A weather cover is needed for the flight electronics on top of a cargo drone. It also carries two antennas.

Datum: centre of the fixing circle, at the cover's seating plane.
- Six M5 screws go down into posts on a 146 mm radius, at 30°, 90° and so on. Two M3 threads lie on a 130 mm radius at 240° and 300°.
- It seats on a flat rubber gasket.
- Inside is a board of 156 x 72 mm, centred 44 mm toward 270°, with its top 10 mm up. Cables arch up to 78 mm, within 80 mm of the centre.
- Two antennas stand at 60° and 120°, about 56 mm up. Each has an M6 stud 9 mm long, which also passes a 1.2 mm seal and a 3 mm nut.
- Rotor wash, sun and rain; IP54.
- The crew lifts it off for service.
- Yearly need: 50.

At 50 a year a single forming mould is affordable and an injection tool is not. I form the dome from 3 mm ASA sheet, which stands sunlight well. The sheet thins to about 2.35 mm in the walls and 2.1 mm at the rim.

The body is a six-sided pyramid stump, 236 mm across flats at the base, 156 mm at the top and 90 mm high. The cables keep nearly 10 mm under the roof, and the board's corners clear the wall by 2.5 mm. The sides lean 24°, so the part leaves the mould easily. Outer edges have a 7 mm radius to limit thinning.

Flat sides give each antenna a true seat for its seal. The 6.6 mm holes are square to the face, and wall, seal and nut take 6.6 mm of the 9 mm stud.

A flat rim out to 141 mm radius, cut off straight at 123 mm on two sides, presses the gasket. Ears of 8 mm radius surround the M5 screws.

The part in FreeCAD (millimetres):

```python
"""Dome."""

import math
import FreeCAD as App
import Part
from FreeCAD import Vector

BAYS = (30, 90, 150, 210, 270, 330)  # angles of the M5 screws
CLEAR = {3: 3.4, 4: 4.5, 5: 5.5, 6: 6.6, 8: 9, 10: 11}
DOME_SCREW_R = 146
DOME_BASE, DOME_TOP, DOME_RIM_R, DOME_RIM_FLAT, DOME_EAR_R, DOME_EDGE_R, RIM_SCREW_R = 118, 78, 141, 123, 8, 7, 130
DOME_H, DOME_T, DOME_RIM_T = 90, 2.35, 2.1  # formed from 3 mm sheet
DOME_LEAN = math.degrees(math.atan2(DOME_BASE - DOME_TOP, DOME_H))
WHIP_FACES = (60, 120)
WHIP_Z = 56
ANTENNA_HOLE = 6.6

X, Y, Z = Vector(1, 0, 0), Vector(0, 1, 0), Vector(0, 0, 1)


def polar(r, angle, z=0):
    return Vector(r * math.cos(math.radians(angle)), r * math.sin(math.radians(angle)), z)


DOME_SCREWS = [polar(DOME_SCREW_R, bay) for bay in BAYS]
RIM_SCREWS = [polar(RIM_SCREW_R, face) for face in (240, 300)]
WHIP_SEATS = [
    App.Placement(Vector(), App.Rotation(Z, face))
    * App.Placement(
        Vector(DOME_BASE - WHIP_Z * math.tan(math.radians(DOME_LEAN)), 0, WHIP_Z),
        App.Rotation(Y, 90 - DOME_LEAN),
    )
    for face in WHIP_FACES
]


def hexagon(flat_r, z):
    """A hexagon by the radius to its flats, with a flat facing +x."""
    corner_r = flat_r / math.cos(math.radians(30))
    points = [polar(corner_r, angle, z) for angle in BAYS]
    return Part.makePolygon(points + points[:1])


def dome_form(wall):
    """The dome's faceted body, or with a wall the room inside it."""
    lean = math.radians(DOME_LEAN)
    inset = wall / math.cos(lean)
    base = hexagon(DOME_BASE - inset, 0)
    top = hexagon(DOME_TOP - inset + wall * math.tan(lean), DOME_H - wall)
    body = Part.makeLoft([base, top], True)
    return body.makeFillet(DOME_EDGE_R - wall, [e for e in body.Edges if e.CenterOfMass.z > 1])


def dome_rim(rim_hole=CLEAR[3]):
    rim = Part.makeCylinder(DOME_RIM_R, DOME_RIM_T).common(
        Part.makeBox(2 * DOME_RIM_FLAT, 3 * DOME_RIM_R, DOME_RIM_T, Vector(-DOME_RIM_FLAT, -1.5 * DOME_RIM_R, 0))
    )
    # placed on -x and turned, so that each ear's seam lies inside the rim
    ear = Part.makeCylinder(DOME_EAR_R, DOME_RIM_T, Vector(-DOME_SCREW_R, 0, 0))
    rim = rim.multiFuse([ear.rotated(Vector(), Z, bay) for bay in BAYS]).removeSplitter()

    corners = []
    for e in rim.Edges:
        c = e.CenterOfMass
        if abs(c.z - DOME_RIM_T / 2) < 0.01 and DOME_RIM_R - 5 < math.hypot(c.x, c.y) < DOME_RIM_R + 1:
            corners.append(e)
    rim = rim.makeFillet(4, corners)

    holes = []
    for d, places in ((CLEAR[5], DOME_SCREWS), (rim_hole, RIM_SCREWS)):
        for place in places:
            holes.append(Part.makeCylinder(d / 2, DOME_RIM_T + 2, place - Z))
    return rim.cut(holes)


dome = dome_rim().fuse(dome_form(0)).removeSplitter()
dome = dome.cut(dome_form(DOME_T))
whip_hole = Part.makeCylinder(ANTENNA_HOLE / 2, 4 * DOME_T, Vector(0, 0, -2 * DOME_T))
dome = dome.cut([whip_hole.transformed(seat.toMatrix()) for seat in WHIP_SEATS])

result = dome
Part.show(result)
```
